The vent neck of a drone's pesticide tank is closed by a hand-tightened screw cap, and a ring between the two must keep the liquid in. The cap has a groove 54 mm across and 3 mm high to hold the ring, behind a thread bore of 51.8 mm. The neck's rim carries a raised bead between 49 and 51 mm in diameter, and its bore is 41 mm. With the cap tight, the bead stands 2.4 mm below the cap's inner face. A valve 18 mm across works in the middle of the cap and must stay free. The ring meets water-based and solvent-based pesticides, and is opened for cleaning. Quantity: 3,000 a year.

Solvents decide the material. EPDM swells in the hydrocarbons of many pesticides, while FKM withstands them.

A flat ring is enough, because the narrow bead concentrates the force of a hand-tightened cap. The ring is 3 mm thick, so the bead presses it down by 0.6 mm, a fifth. At 53.6 mm outside it drops into the 54 mm groove with a little play, and still overlaps the thread bore by 0.9 mm all round, so it stays in the cap when that is unscrewed.

The inside is 41 mm, the same as the neck's bore. That leaves 4 mm of rubber inward of the bead, keeps the passage open and stays far from the valve. Sheet cut on a steel-rule die gives this shape without a mould.

The part in CadQuery (millimetres):

```python
"""Vent seal."""

import cadquery as cq

VENT_D = 55
SEAL_GROOVE = 1.1
NECK_DEPTH = 1.6
SEAL_T = 3


def neck_bore(neck_d):
    return neck_d - 14


def seal_d(neck_d):
    return neck_d - 2 * (NECK_DEPTH - SEAL_GROOVE) - 0.4


outside = seal_d(VENT_D)
bore = neck_bore(VENT_D)

result = cq.Workplane("XY").circle(outside / 2).circle(bore / 2).extrude(SEAL_T)
```
